This plate closes the rear of a servo motor, holds the rear bearing and carries the brake and the encoder cover. Datum: its joint with the housing, z to the rear, y up.
- Housing: bore 120 H7, outline a cross 130 over lands 87 wide, corners on a 131 circle.
- Four M5 tie screws at (37, 58.5) and quarter turns; 6 mm pin at (37, -58.5).
- Bearing: 47 x 14, z = -16.2 to -2.2, free to slide, 505 N radial. A spring washer behind it bears on the brake.
- Brake: 92 across, seated at z = 0, three M4 screws on an 82 circle from 30 degrees, reaching 6 mm in; 12 Nm.
- Cover: bore 102, joint at z = 7, four M4 screws on a 126 circle from 30 degrees, 4 mm dowel at 250 degrees.
- A two-way plug passes through, and its leads lie 42.5 above the axis. In front of them three soldered 400 V phase joints stand on a board at z = -8.1, 39 above the axis and 6.7 apart; they need free room behind them.
- IP65 at both joints: tight against dust and water jets. 12,000 a year.

Spigots, a hub, bosses and a slot on one plate suit die casting, and A380 fills thin walls well. The plate is 7 mm thick. Its hub is 56 across and reaches 17 mm forward, which leaves 4.5 mm of wall round the bearing.

The bearing seat runs right through at 47.02, so the ring can slide and the washer can be fitted from behind. The brake drops into a recess of 92.1, turned concentric with that seat. Three bosses give its screws their 6 mm of thread.

Each spigot is 4.5 long with 0.04 of play and a groove 2 wide for a 1.5 mm O-ring. A ring pocket behind the front spigot keeps the casting's wall even. The slot for the plug is 24 x 12 at its front. Spigots and joint faces have 0.5 mm of stock for turning, and the bearing seat at least 0.25. The screw and pin holes are drilled; the rest stays as cast.

The part in CadQuery (millimetres):

```python
"""Rear shield."""

import math
import cadquery as cq

FRAME = 130
HALF = FRAME / 2
LAND = 87
LAND_R = 3
RELIEF_D = 131  # 0.5 clear of the heads of the M8 mounting screws
RELIEF_R = 2
PORT = (37, 58.5)  # screw ports, one in each corner of a land
BORE = 120
DOWEL_TIGHT = 0.02  # reamed holes for dowels
STOCK = 0.5  # on faces that are machined
LEAD_IN = 0.5
EDGE_BREAK = 0.3  # round the outer edges of both joint faces
CAST_R = 0.6  # in the inside corners of castings
SPIGOT_L = 4.5
SPIGOT_PLAY = 0.04
CORD_GROOVE = (2, 1.17)  # width, depth
PIN_D = 6  # spring pins that clock the shields
CLEARANCE = {2.5: 2.7, 3: 3.4, 4: 4.5, 5: 5.5}
REAR_BEARING = (20, 47, 14, 7.94)  # 6204 C3, floating
REAR_T = 7
REAR_HUB = (56, 17)  # diameter, length
COVER_SPIGOT_D = 102
BRAKE_PILOT_L = 2.5
LEAD_SLOT = (24, 12, 39.3)  # way for the brake's plug, and room behind the phase joints: width, height, middle above the axis
COVER_SCREW_CIRCLE = 126
COVER_SCREW_ANGLE = 30
COVER_DOWEL = (4, 10, 3.5)  # keeps the encoder's zero when the cover is refitted: diameter, length, stand-out
COVER_DOWEL_ANGLE = 250  # on the circle of the screws
BRAKE_D = 92
BRAKE_CIRCLE = 82  # the brake's screws
BRAKE_SCREW_ANGLE = 30


def polar(radius, angle):
    return radius * math.cos(math.radians(angle)), radius * math.sin(math.radians(angle))


def ring_of(count, circle, first):
    return [polar(circle / 2, first + k * 360 / count) for k in range(count)]


def turned_by(point, angle):
    c, s = polar(1, angle)
    return point[0] * c - point[1] * s, point[0] * s + point[1] * c


BODY_SCREWS = [turned_by(PORT, a) for a in range(0, 360, 90)]
SPARE_PORTS = [(-x, y) for x, y in BODY_SCREWS]
PIN_PLACE = SPARE_PORTS[2]
COVER_SCREWS = ring_of(4, COVER_SCREW_CIRCLE, COVER_SCREW_ANGLE)
BRAKE_SCREWS = ring_of(3, BRAKE_CIRCLE, BRAKE_SCREW_ANGLE)
DOWEL_PLACE = polar(COVER_SCREW_CIRCLE / 2, COVER_DOWEL_ANGLE)


def revolved(points):
    """A solid revolved about z, through corners (radius, z) or (radius, z, fillet)."""
    section = cq.Sketch().polygon([p[:2] for p in (*points, points[0])])
    for r, z, fillet in (p for p in points if len(p) == 3):
        section = section.vertices(cq.selectors.NearestToPointSelector((r, z, 0))).fillet(fillet).reset()
    return cq.Workplane("XZ").placeSketch(section).revolve(360, (0, 0, 0), (0, 1, 0))


def bore_cut(contour):
    """What a boring tool takes away along a contour."""
    return revolved([(0, contour[0][1]), *contour, (0, contour[-1][1])])


def outside_cut(contour):
    """What a turning tool takes away along a contour."""
    return revolved([(FRAME, contour[0][1]), *contour, (FRAME, contour[-1][1])])


def groove_cut(floor, mouth, start, width):
    return revolved([(floor, start), (mouth, start), (mouth, start + width), (floor, start + width)])


def cast_spigot(diameter, root, tip):
    """A spigot as cast, with stock, draft and a round root."""
    r, sunk = diameter / 2 + STOCK, root + math.copysign(STOCK, root - tip)
    return revolved([(0, tip), (r, tip), (r + 0.2, root, CAST_R), (r + 1.2, root), (r + 1.2, sunk), (0, sunk)])


def spigot(bore, root, way):
    """A spigot for a bore, from its tip to the face at root: its contour, and its O-ring groove as floor radius and start."""
    r, tip = (bore - SPIGOT_PLAY) / 2, root + way * SPIGOT_L
    contour = [(r - LEAD_IN - 1, tip + way), (r, tip - way * LEAD_IN), (r, root)]
    return contour, (bore / 2 - CORD_GROOVE[1], root + way * SPIGOT_L / 2 - CORD_GROOVE[0] / 2)


def rim_at(part, z):
    """The outline of a piece's widest face at z."""
    return max((face.outerWire() for face in part.faces("|Z").vals() if abs(face.Center().z - z) < 0.001), key=lambda wire: wire.Length())


def cross_outline(z):
    """The section of the body: four lands, with the corners relieved for the mounting bolts."""
    side = LAND / 2
    # centre of the fillet between a land and the relief, and where it meets the relief
    cy = side + RELIEF_R
    cx = math.sqrt((RELIEF_D / 2 + RELIEF_R) ** 2 - cy**2)
    k = RELIEF_D / (RELIEF_D + 2 * RELIEF_R)
    corner = [
        (HALF, side - LAND_R),
        (HALF - LAND_R, side),
        (cx, side),
        (cx * k, cy * k),
        (cy * k, cx * k),
        (side, cx),
        (side, HALF - LAND_R),
        (side - LAND_R, HALF),
    ]
    outline = cq.Workplane("XY", origin=(0, 0, z)).moveTo(HALF, LAND_R - side)
    for angle in range(0, 360, 90):
        p = [turned_by(point, angle) for point in corner]
        outline = (
            outline.lineTo(*p[0])
            .tangentArcPoint(p[1], relative=False)
            .lineTo(*p[2])
            .tangentArcPoint(p[3], relative=False)
            .tangentArcPoint(p[4], relative=False)
            .tangentArcPoint(p[5], relative=False)
            .lineTo(*p[6])
            .tangentArcPoint(p[7], relative=False)
        )
    return outline.close()


REAR_SPIGOT, REAR_CORD = spigot(BORE, 0, -1)
COVER_SPIGOT, COVER_CORD = spigot(COVER_SPIGOT_D, REAR_T, 1)
BRAKE_PILOT_R = BRAKE_D / 2 + 0.05
BRAKE_BOSS = (9, 6)  # diameter, height
REAR_SEAT_CONTOUR = [(REAR_BEARING[1] / 2 + LEAD_IN + 1, -REAR_HUB[1] - 1), (REAR_BEARING[1] / 2 + 0.01, -REAR_HUB[1] + LEAD_IN), (REAR_BEARING[1] / 2 + 0.01, 1.5)]
BRAKE_SEAT_CONTOUR = [(BRAKE_PILOT_R + LEAD_IN + 0.3, BRAKE_PILOT_L + 0.3), (BRAKE_PILOT_R, BRAKE_PILOT_L - LEAD_IN), (BRAKE_PILOT_R, 0), (REAR_BEARING[1] / 2 - 1, 0)]


def rear_shield_casting():
    hub, front, tip = REAR_HUB[0] / 2, -SPIGOT_L, REAR_T + SPIGOT_L
    seat, room = REAR_BEARING[1] / 2, BRAKE_D / 2 + 1.5
    casting = (
        cross_outline(-STOCK)
        .extrude(REAR_T + 2 * STOCK, taper=1.8)
        .union(revolved([(0, -REAR_HUB[1]), (hub, -REAR_HUB[1]), (hub + 0.4, front, 1.5), (hub + 3, front), (hub + 3, 0), (0, 0)]))
        .union(cast_spigot(BORE, -STOCK, front))
        .union(cast_spigot(COVER_SPIGOT_D, REAR_T + STOCK, tip))
    )
    for x, y in BRAKE_SCREWS:
        boss = cq.Solid.makeCone(BRAKE_BOSS[0] / 2, BRAKE_BOSS[0] / 2 + 0.3, BRAKE_BOSS[1] - 2, cq.Vector(x, y, -BRAKE_BOSS[1]))
        casting = casting.union(cq.Workplane(obj=boss))
    # a ring pocket keeps the wall even behind the spigot
    casting = casting.cut(revolved([(room + 2.5, front - 1), (room + 3.2, REAR_T - 4, 1.5), (BORE / 2 - 4.2, REAR_T - 4, 1.5), (BORE / 2 - 3.5, front - 1)]))
    casting = casting.cut(bore_cut([(room + 0.5, tip), (room, BRAKE_PILOT_L, 0.8), (BRAKE_PILOT_R - STOCK, BRAKE_PILOT_L), (BRAKE_PILOT_R - STOCK - 0.2, STOCK, CAST_R), (seat - 0.95, STOCK), (seat - 0.25, -REAR_HUB[1])]))
    lead_slot = cq.Workplane("XY", origin=(0, LEAD_SLOT[2], front)).slot2D(*LEAD_SLOT[:2]).extrude(SPIGOT_L + STOCK, taper=4.5)
    return casting.cut(lead_slot)


shield = rear_shield_casting()
for contour, (floor, start) in ((REAR_SPIGOT, REAR_CORD), (COVER_SPIGOT, COVER_CORD)):
    shield = shield.cut(outside_cut(contour)).cut(groove_cut(floor, HALF, start, CORD_GROOVE[0]))
for contour in (REAR_SEAT_CONTOUR, BRAKE_SEAT_CONTOUR):
    shield = shield.cut(bore_cut(contour))
shield = (
    shield.copyWorkplane(cq.Workplane("XY", origin=(0, 0, REAR_T + SPIGOT_L + 1)))
    .pushPoints(BODY_SCREWS)
    .hole(CLEARANCE[5])
    .pushPoints(COVER_SCREWS + BRAKE_SCREWS)
    .hole(4)
    .pushPoints([PIN_PLACE])
    .hole(PIN_D)
    .pushPoints([DOWEL_PLACE])
    .hole(COVER_DOWEL[0] - DOWEL_TIGHT)
)
for z in (0, REAR_T):
    shield = shield.newObject(rim_at(shield, z).Edges()).chamfer(EDGE_BREAK)

result = shield
```
